- Shows how far a milling quill has been fed down, by moving along a fixed millimetre scale.
- Mounts on top of an upright 12 mm rod that travels 80 mm with the quill. The rod's flat end is the datum, and has a central M4 thread, 8.5 deep.
- The scale and its post stand beside the rod; their near edge is 16.5 mm from the rod's axis. The scale reads zero level with the datum when the quill is up.
- Two stop nuts on the rod's M12 thread must not come off the top.
- No load beyond a knock from a hand; coolant splashes.
- 60 a year.

A round disc reads the same however it is turned, so it needs no turning to a mark at assembly. At 32 mm across, its rim passes the post with a 0.5 mm gap, close enough to avoid reading error from an angled view.

The rim is 1 mm thick and its lower face sits level with the rod's end, which makes that face the reading edge. Above it the disc slopes in to a 20 mm boss, 5 mm high overall, so the thin rim is backed by solid metal.

A 4.5 mm hole takes an M4 screw into the rod. It lets the disc sit up to 0.25 mm off centre, half the gap to the post, so the gap is set with a 0.5 mm feeler before the screw is tightened. Being much wider than the rod, the disc also keeps the stop nuts on.

C45 bar is turned and drilled in one go, faced on the other side and blackened against splashes.

The model, in OpenSCAD:

```openscad
// Depth indicator. Its rim reads the depth scale, and it keeps the stop nuts on the rod.

$fn = 96;

CLEARANCE_4 = 4.5;
ROD_D = 12;
INDICATOR_D = 32;
INDICATOR_T = 5;
CHAMFER = 0.5;

// Half the section of a round piece, as [diameter, height].
module turned(corners) {
    rotate_extrude()
        polygon([for (c = corners) [c[0] / 2, c[1]]]);
}

module indicator() {
    turned([
        [CLEARANCE_4, 0],
        [INDICATOR_D, 0],
        [INDICATOR_D, 1],
        [ROD_D + 8, 2],
        [ROD_D + 8, INDICATOR_T - CHAMFER],
        [ROD_D + 8 - 2 * CHAMFER, INDICATOR_T],
        [CLEARANCE_4, INDICATOR_T]
    ]);
}

indicator();
```
